Between a robot's wrist gearbox and its quick-change tool collar sits the part we need. Take the gearbox shaft's 12 mm shoulder as datum and measure downward. The gearbox stands on a 12 mm shelf, whose underside lies 1 mm above that shoulder. The shaft is 10 mm and ends at 23 mm, with an M4 thread in its end for a screw with a 12 mm washer. Its key is 3 mm wide, runs from 2 to 22 mm, and its top lies 6.2 mm from the axis. The collar's top face must sit at 29 mm. The collar is 54 mm outside, with a 38 mm socket 11 mm deep and a 3.06 mm slot, 10.5 mm deep and 30 degrees anticlockwise from the key as seen from above, for a 3 x 16 mm drive pin; its four M4 set screws point inward 4.5 mm below its top face and reach a 34 mm diameter. The shaft gives 7 N m at most and must drive without play. The tool's load is 30 N hanging and 110 N sideways. 200 a year.

The key sees 7 N m / 5 mm = 1.4 kN. It bears on about 1.2 mm of height and, as the two set screws' holes cut 4 mm each out of the keyway's flanks, on 12 of its 20 mm of length. That is 97 MPa; 6061-T6 yields at about 240, so it is strong enough and I turn the sleeve from bar. The keyway is broached 3.06 mm wide, a sliding fit, and two M5 set screws clamp the key to take out the play.

The load doesn't hang on those screws. Below the shaft's end the bore opens to 15 mm, and the M4 screw's washer holds the sleeve up by that step.

The body is 50 mm across and 29 long, and gives the collar a face 5.5 mm wide against tipping. Under it a 38 mm spigot, 10.5 mm long, fills the socket. Its groove is 34 mm in diameter, so the collar's set screws hold in a step, not by friction alone. A hole takes the 3 mm drive pin, which carries about 370 N.

The model, in CadQuery:

```python
"""Output sleeve. Keyed to the wrist gearbox's shaft; its spigot and pin are the robot's side of the tool coupling.
The origin lies on the axis at the shaft's shoulder, and z points up."""

import cadquery as cq

LEAD = 0.5                          # lead-in chamfer
SLIP = 0.02
PRESS = 0.02
PILOT_PLAY = 0.06
END_GAP = 0.2                       # a shaft ends this far inside the stack that its screw clamps
TOOL_SHAFT_D = 10
TOOL_SHAFT_L = 36                   # from the gearbox's flange, on top of the shelf
TOOL_KEY_W = 3
TOOL_KEYWAY_TOP = 6.4
SLEEVE_KEYWAY_W = TOOL_KEY_W + 0.06             # DIN 6885 sliding fit; two set screws clamp the key
SHELF_T = 12
SLEEVE_D = 50
SLEEVE_L = 29
SET_SCREW_Z = (7, 19)
COLLAR_D = 54
COLLAR_SLOT = (30, 10.5)
COLLAR_PIN = (3, 16)
COLLAR_SCREW_Z = 4.5
SPIGOT_D, SPIGOT_L, SLEEVE_BORE, SPIGOT_GROOVE = 38, 10.5, 15, (4.2, 34)    # the collar's seat on the sleeve; groove: width, diameter
SIDES = (-1, 1)

SLEEVE_PIN_DEPTH = COLLAR_PIN[1] - (COLLAR_D - SPIGOT_D) / 2
SLEEVE_GAP = 1          # under the shelf
SLEEVE_KEY_L = TOOL_SHAFT_L - SHELF_T - SLEEVE_GAP + END_GAP

bore, spigot, end = (TOOL_SHAFT_D + SLIP) / 2, (SPIGOT_D - PILOT_PLAY) / 2, -SLEEVE_L - SPIGOT_L
upper, lower = [-SLEEVE_L - COLLAR_SCREW_Z - s * SPIGOT_GROOVE[0] / 2 for s in SIDES]

body = (
    cq.Workplane("XZ")
    .polyline([
        (bore, -LEAD), (bore + LEAD, 0),
        (SLEEVE_D / 2 - LEAD, 0), (SLEEVE_D / 2, -LEAD),
        (SLEEVE_D / 2, -SLEEVE_L + LEAD), (SLEEVE_D / 2 - LEAD, -SLEEVE_L),
        (spigot, -SLEEVE_L), (spigot, upper),
        (SPIGOT_GROOVE[1] / 2, upper), (SPIGOT_GROOVE[1] / 2, lower),
        (spigot, lower), (spigot, end + 1), (spigot - 1, end),
        (SLEEVE_BORE / 2, end), (SLEEVE_BORE / 2, -SLEEVE_KEY_L), (bore, -SLEEVE_KEY_L),
    ])
    .close()
    .revolve(360, (0, 0), (0, 1))
)

keyway = (
    cq.Workplane("XY", origin=(0, 0, -SLEEVE_KEY_L))
    .box(TOOL_KEYWAY_TOP, SLEEVE_KEYWAY_W, SLEEVE_KEY_L, centered=(False, True, False))
)

# threads at their major diameter
set_screws = (
    cq.Workplane("YZ", origin=(SLEEVE_D / 2, 0, 0))
    .pushPoints([(0, -z) for z in SET_SCREW_Z])
    .circle(5 / 2)
    .extrude(-(SLEEVE_D / 2 - 3))
)

pin = (
    cq.Workplane("YZ", origin=(SPIGOT_D / 2, 0, -SLEEVE_L - COLLAR_SCREW_Z))
    .circle((COLLAR_PIN[0] - PRESS) / 2)
    .extrude(-(SLEEVE_PIN_DEPTH + 1))
    .rotate((0, 0, 0), (0, 0, 1), COLLAR_SLOT[0])
)

result = body.cut(keyway).cut(set_screws).cut(pin)
```
